- Datum: roof of the jaw slot in a small gripper's body, up positive. The cylinder opens into this roof.
- What it does: keeps the piston rod in line, carries the foot of the return spring, and closes the cylinder's mouth. It goes in from below and stays for life.
- Body: 8.5 mm H7 seat upward from the datum; the slot below is 6.52 mm wide, and its cheeks are bored out to 8.6 mm in line with the seat, over their whole height.
- Rod: 3 mm, hardened; side loads tilt it with 57 N mm. Its head rises to -0.76 mm.
- Jaw plates: top edges at -0.5 mm.
- Spring: outside 7.3, inside 6.2 mm, foot at +2.2 mm, pushing down with up to 6.5 N.
- Piston: comes down to +7.1 mm.
- The chamber above is vented, so air may pass along the rod.
- Grease for life; 1,500 a year.

Brass runs well on a hardened rod and turns quickly, so one turned C360 piece does all three jobs.

Its plug is 8.53 mm, 0.03 mm over the seat, and 2.2 mm long, which puts the spring's foot at the right height. The press fit holds it against the spring's 6.5 N. Two ears, 0.3 mm thick, meet the slot's roof and set the depth. Flats make them 6.3 mm wide, so they pass between the slot's cheeks, and they stay clear of the jaw plates and the rod's head.

A 5.9 mm spigot centres the spring. Inside the spring a 5 mm bush runs up to +6.8 mm, 0.3 mm short of the piston. Guide length thus costs no height: the rod is held over about 7 mm, and the tilt gives 57 / 7 = 8 N at each end.

The bore is 3.02 mm. No seal is needed, as the chamber is vented.

CAD program (CadQuery, mm):

```python
"""Rod guide 8."""

from math import atan, pi, sin
import cadquery as cq

# Cylinder and body
bore = 8
slot_z = 8
port_z = 26  # supply
# Slides
travel = 2  # of each jaw
plate = 1.5
gap = 3.5  # between the two plates
slide_top_z = 7.5
# Drive pins and levers
drive_drop = 3.7  # drive pin below the oblong's middle
nose_arm = 5.1
# Piston
seal_h = 2.1
# Piston rod and its guide
rod_d = 3
plug_h = 2.2
plug_press = 0.03  # s7 in the body's H7
# Return spring
spring_d = 7.3
wire = 0.55

RUN = 0.02  # of the rod in its guide
EDGE = 0.3  # broken edges and lead-ins
MOUTH = 0.2  # chamfer of holes
PASSAGE_D = 1
RELIEF = 0.5
PASS = 0.3  # between pieces that pass each other
LAND = 0.8
MAGNET_H = 2
SEAL_PLAY = 0.4
PILOT_H = 0.6  # spigots that centre the spring
BUSH_WALL, EAR = 1, 1  # of the rod guide

shift = travel / 2  # of each slide from the middle, with the jaws open
seat_d = bore + RELIEF
# The lever swings its nose equally above and below the shaft while the drive pin crosses from one end of its travel to the other.
swing = 2 * atan(shift / drive_drop)
stroke = 2 * nose_arm * sin(swing / 2)
piston_h = 3 * LAND + MAGNET_H + seal_h + SEAL_PLAY
piston_z = port_z - PASSAGE_D / 2 - MOUTH - piston_h
# Rod guide, from the jaw slot's roof
ear_d, ear_w, ear_h = seat_d + 2 * EAR, gap + 2 * plate - MOUTH, slot_z - slide_top_z - MOUTH
bush_d, bush_h = rod_d + 2 * BUSH_WALL, round(piston_z - stroke - PILOT_H - PASS - slot_z, 1)
pilot_d = spring_d - 2 * wire - PASS


def make_guide():
    """Closes the bore, seats the spring and guides the rod. Origin: on the axis, in the ears' face that stops on the jaw slot's roof"""
    ear, plug, pilot, bush = ear_d / 2, (seat_d + plug_press) / 2, pilot_d / 2, bush_d / 2
    guide = (
        cq.Workplane("XZ")
        .polyline([
            (0, -ear_h), (ear, -ear_h), (ear, 0), (plug, 0), (plug, plug_h - 2 * MOUTH), (plug - MOUTH, plug_h), (pilot, plug_h),
            (pilot, plug_h + PILOT_H - MOUTH), (pilot - MOUTH, plug_h + PILOT_H), (bush, plug_h + PILOT_H),
            (bush, bush_h - EDGE), (bush - EDGE, bush_h), (0, bush_h),
        ])
        .close()
        .revolve(360, (0, 0, 0), (0, 1, 0))
    )
    # Two flats leave the ears, which pass between the cheeks
    flats = cq.Workplane("XY").rarray(1, ear_w + ear_d, 1, 2).rect(ear_d, ear_d).extrude(-ear_h)
    return guide.cut(flats).faces("<Z").workplane(origin=(0, 0, 0)).cskHole(rod_d + RUN, rod_d + 2 * EDGE, 90)


result = make_guide()
```
